Tools are bolted to this part at the end of a 3 kg robot arm, and students change them often. It must offer ISO 9409-1-50-4-M6: 63 mm outside, a 31.5 H7 recess, four M6 threads on a 50 mm circle and a 6 H7 pin hole on the same circle.

It is driven by a gear whose output face is the datum. The output is 32 mm across, with six M4 threads 8.5 deep on a 23 mm circle. The gear's fixed nose, 56 mm across, starts 2 mm behind the datum. At 27 mm behind it comes the gear's flange, whose screw heads stand 4 mm high and reach in to radius 29. Keep fingers and dust away from the turning gap.

Peak torque is 18 N m. Keep the tool face within 20 mm of the datum. A 4 mm gauge blade at the rim sets the zero position. Annual quantity: 200.

Frequent tool changes wear threads, so I use 7075-T6, hard anodised with the fits masked. The shape is turned, then drilled.

The tool face lies 13.5 mm from the gear's output. The recess is 6 mm deep, which leaves a 7.5 mm web. Six M4 screws hold the web to the gear. Their heads sit in 8 mm wells, 0.5 mm below the recess's floor, so any standard tool spigot fits. At 18 N m each screw must clamp 18 / 0.0115 / 6 / 0.15 = 1.7 kN, which an M4 can do.

A 32 mm recess, 1.5 deep, centres the flange on the output and leaves 0.5 mm to the fixed nose. From the rim a skirt with a 1.5 mm wall runs back over the nose, 2 mm clear of it. It ends 1.5 mm before the gear's screw heads.

The flange is 15 mm thick at the tool's screws. Threads right through it would let a longer screw strike the gear's fixed nose and jam the axis, and with the tool off they and a through pin hole would let dust into the turning gap. So all five holes are blind: the M6 threads 10 mm deep in core holes of 12 mm, and the pin hole 8 mm deep. Below the drill's point that leaves a floor of 2 mm or more under each. Tool screws may enter 10 mm at most. A 4 mm notch in the rim takes the gauge blade.

CAD program (build123d, mm):

```python
"""Tool flange."""

import math
from types import SimpleNamespace as Sizes
from build123d import *

PITCH = {2.5: 0.45, 3: 0.5, 4: 0.7, 5: 0.8, 6: 1, 8: 1.25, 10: 1.5}
CLEAR = {3: 3.4, 4: 4.5, 5: 5.5, 6: 6.6, 8: 9, 10: 10.5}
POINT = 0.18  # length of a 140 degree drill's point, in diameters
LEAD = 0.5
PIN_D = 6
GAUGE = 4
NOTCH_L = 4
FLANGE_NOTCH_R = 28.5
CUP14 = Sizes(size=14, ratio=50, flange=73, flange_t=7, nose=56, nose_l=27, spigot=38, hub=18, hub_out=7, pcd=65, n=6, m=4, ring=(53, 1),
              output=32, proud=2, pilot=11, centre=8, out_pcd=23, out_n=6, out_m=4, out_depth=8.5, out_ring=(28.5, 1), bore=8, bore_l=21, end_m=3,
              screw_l=25, out_screw_l=10, rim=5, grams=490)
FLANGE_D, FLANGE_RECESS, FLANGE_RECESS_L, FLANGE_PCD, FLANGE_SKIRT, SKIRT_WALL = 63, 31.5, 6, 50, 35, 1.5  # ISO 9409-1-50-4-M6
FLANGE_WEB, FLANGE_SCREW_SEAT, FLANGE_SCREW_WELL = 13.5, 10.5, 8  # the output screws' heads lie below the recess's floor
TOOL_THREAD, TOOL_PIN_HOLE = 10, 8  # depths from the tool face; blind, to keep screws and dust out of the turning gap


def circle_of(pcd, n, start=0, at=(0, 0)):
    """n places, evenly spaced on a circle."""
    return [(at[0] + pcd / 2 * math.cos(a), at[1] + pcd / 2 * math.sin(a)) for a in (math.radians(start + 360 * k / n) for k in range(n))]


class Round(float):
    """The radius of a square corner of a half section, where a plain number is its chamfer."""


def chamfered(corners):
    """Corners (diameter, z) or (diameter, z, chamfer) of a half section, as points (radius, z)."""
    points, out = [(c[0] / 2, c[1]) for c in corners], []
    for k, (c, p) in enumerate(zip(corners, points)):
        if len(c) == 2:
            out.append(p)
            continue
        for q in (points[k - 1], points[(k + 1) % len(points)]):
            out.append(tuple(a + (b - a) * c[2] / math.dist(p, q) for a, b in zip(p, q)))
    return out


def polygon(points, radius=0):
    with BuildSketch() as sketch:
        with BuildLine():
            Polyline(*points, close=True)
        make_face()
        if radius:
            fillet(sketch.vertices(), radius)
    return sketch.sketch


def turned(corners, side=1):
    """A half section revolved about z; side -1 turns it end for end."""
    rounds = [c for c in corners if isinstance(c[-1], Round)]
    with BuildSketch() as section:
        add(polygon([(r, side * z) for r, z in chamfered([c[:2] if c in rounds else c for c in corners])]))
        for d, z, radius in rounds:
            fillet(section.vertices().sort_by_distance((d / 2, side * z, 0))[0], radius)
    with BuildPart() as body:
        revolve(Plane.XZ * section.sketch, Axis.Z)
    return body.part


def cut_round(corners, places=((0, 0),), side=1, plane=Plane.XY):
    """Cuts a round hollow, given by the corners of its wall from the mouth down, at each place."""
    tool = turned([(0, corners[0][1]), *corners, *([(0, corners[-1][1])] if corners[-1][0] else [])], side)
    add([plane.location * Pos(*place) * tool for place in places], mode=Mode.SUBTRACT)


def drilled(places, d, top, bottom, side=1, plane=Plane.XY):
    cut_round([(d, top), (d, bottom)], places, side, plane)


def drill_depth(m, depth):
    return depth + 2 * PITCH[m]


def blind(places, d, top, depth, side=1, plane=Plane.XY):
    cut_round([(d, top), (d, top - depth), (0, top - depth - POINT * d)], places, side, plane)


def tapped(places, m, top, depth, side=1, plane=Plane.XY):
    core, end = m - PITCH[m], top - drill_depth(m, depth)
    cut_round([(m, top), (m, top - depth), (core, top - depth), (core, end), (0, end - POINT * core)], places, side, plane)


def notch_line(floor):
    """The middle of a zero notch, from outside the rim."""
    return [(-floor - 3 * GAUGE, 0), (-floor - GAUGE / 2, 0)]


def zero_notch(floor, plane):
    outside, inside = notch_line(floor)
    with BuildSketch() as notch:
        SlotCenterPoint(((outside[0] + inside[0]) / 2, 0), inside, GAUGE)
    extrude(plane * notch.sketch, NOTCH_L, dir=-plane.z_dir, mode=Mode.SUBTRACT)


def output_screws(gear):
    return circle_of(gear.out_pcd, gear.out_n)


def tool_flange_section():
    """z is 0 at the tool face; the skirt covers the gear's nose."""
    pilot_top, skirt = FLANGE_WEB + CUP14.proud - 0.5, FLANGE_D - 2 * SKIRT_WALL
    return [(FLANGE_RECESS, 0, LEAD), (FLANGE_D, 0, 1), (FLANGE_D, FLANGE_SKIRT, 0.3), (skirt, FLANGE_SKIRT, 0.3), (skirt, pilot_top), (CUP14.output, pilot_top, 0.3),
            (CUP14.output, FLANGE_WEB), (0, FLANGE_WEB), (0, FLANGE_RECESS_L), (FLANGE_RECESS, FLANGE_RECESS_L)]


def tool_screws():
    return circle_of(FLANGE_PCD, 4, 45)


with BuildPart() as flange:
    add(turned(tool_flange_section()))
    drilled(output_screws(CUP14), CLEAR[CUP14.out_m], FLANGE_WEB, FLANGE_SCREW_SEAT)
    drilled(output_screws(CUP14), FLANGE_SCREW_WELL, FLANGE_SCREW_SEAT, FLANGE_RECESS_L)
    tapped(tool_screws(), 6, 0, TOOL_THREAD, -1)
    blind([(FLANGE_PCD / 2, 0)], PIN_D, 0, TOOL_PIN_HOLE, -1)  # 6 H7, for a tool's pin
    zero_notch(FLANGE_NOTCH_R, Plane.XY.rotated((180, 0, 0)))

result = flange.part
```
